A robot gripper's head slides on this part by 10 mm when it lands too hard. Heights are from the part's lower end, with the head at rest.
- The head's two dry PTFE-lined bearings have 12 mm bores, are 8 mm long and are centred at 4 and 41 mm.
- A 4 mm pin fixed across the head at 20.6 mm must stop the travel at both ends and prevent turning. It moves up 10 mm relative to this part.
- A coil spring, 8.5 mm outside, pushes up from below against a seat at 15 mm.
- The top, from 77 to 88 mm, sits in a 12 mm socket, held by an M5 screw from above and an M3 set screw from the side, 80.5 mm up and parallel to the pin.
- Load: 28 N on the pin, 3 N m of bending at the socket.
- No grease, since food passes underneath.

PTFE liners want a smooth, hard-wearing partner that needs no grease, so this is 303 stainless, turned from bright bar, slotted on the mill and ground to 11.96 mm. That leaves 0.04 mm of play in the bearings.

The spring goes inside: a flat-bottomed bore of 9 × 15 mm seats it and leaves a wall of about 1.5 mm. A 6 mm bore carries on to 58 mm from the end to save weight. The pin's slot is 4.04 mm wide, with its end centres 10 mm apart, so its two ends are the stops and its sides prevent turning.

The top is tapped M5, 10 mm deep, and has a flat 5 mm from the axis for the set screw. At the socket's mouth 3 N m gives about 18 MPa. The slot is the weakest section, and even the full 3 N m would give only about 37 MPa there, against a yield of some 200 MPa, so the diameter is set by the spring and the bearings, not by strength.

The part in CadQuery (millimetres):

```python
"""Stem."""

import math
import cadquery as cq

PITCH = {2.5: 0.45, 3: 0.5, 4: 0.7, 5: 0.8, 6: 1.0}  # ISO metric coarse
LEAD_IN = 0.5  # chamfer on the stem's ends
EDGE = 0.4  # chamfer on the mouth of the spring's bore
FINGER_LEN = 52
BLOCK_H = 33
PLATE_T = 10
AIR_H = 12
COLLAR_H = 15
GUIDE_D, STEM_BARE = 12, 27
PLUNGE = 10
STEM_PLAY = 0.04
STEM_D = GUIDE_D - STEM_PLAY
BUSH_BELOW = 13
PIN_D = 4
PIN_SLOT = 4.04
PIN_BED_DEPTH = 4.5
PIN_FLOAT = 0.1
PIN_H = BUSH_BELOW + PLATE_T - PIN_BED_DEPTH + PIN_FLOAT + PIN_D / 2  # the pin's height at rest, above the stem's lower end
SPRING_BORE, SPRING_BORE_DEPTH, STEM_BORE, STEM_BORE_DEPTH = 9, 15, 6, 58
STEM_SCREW = 5
STEM_TAP = 10
FLAT_Y = 5
FLAT_LEN = 10
STEM_SOCKET = 11
PLATE_Z = FINGER_LEN + BLOCK_H
AIR_Z = PLATE_Z + PLATE_T
COLLAR_Z = AIR_Z + AIR_H
BUSH_Z = PLATE_Z - BUSH_BELOW
BOSS_Z = COLLAR_Z + COLLAR_H + STEM_BARE
STEM_LEN = BOSS_Z + STEM_SOCKET - BUSH_Z

# The spring's bore, the stem's bore with its 118 degree point, and the tapped hole
tap_drill = STEM_SCREW - PITCH[STEM_SCREW]
point = (STEM_BORE - tap_drill) / 2 / math.tan(math.radians(59))
bore = (
    cq.Workplane("XZ")
    .polyline([
        (0, 0),
        (SPRING_BORE / 2 + EDGE, 0),
        (SPRING_BORE / 2, EDGE),
        (SPRING_BORE / 2, SPRING_BORE_DEPTH),
        (STEM_BORE / 2, SPRING_BORE_DEPTH),
        (STEM_BORE / 2, STEM_BORE_DEPTH),
        (tap_drill / 2, STEM_BORE_DEPTH + point),
        (tap_drill / 2, STEM_LEN - STEM_TAP),
        (STEM_SCREW / 2, STEM_LEN - STEM_TAP),
        (STEM_SCREW / 2, STEM_LEN),
        (0, STEM_LEN),
    ])
    .close()
    .revolve(360, (0, 0), (0, 1))
)

# The slot's ends are the stops of the plunge
slot = (
    cq.Workplane("XZ")
    .center(0, PIN_H + PLUNGE / 2)
    .slot2D(PLUNGE + PIN_SLOT, PIN_SLOT, 90)
    .extrude(STEM_D, both=True)
)

flat = (
    cq.Workplane("XY", origin=(0, FLAT_Y, STEM_LEN - FLAT_LEN))
    .box(STEM_D, STEM_D, FLAT_LEN, centered=(True, False, False))
)

stem = (
    cq.Workplane("XY")
    .circle(STEM_D / 2)
    .extrude(STEM_LEN)
    .edges("%CIRCLE")
    .chamfer(LEAD_IN)
    .cut(bore)
    .cut(slot)
    .cut(flat)
)

result = stem
```
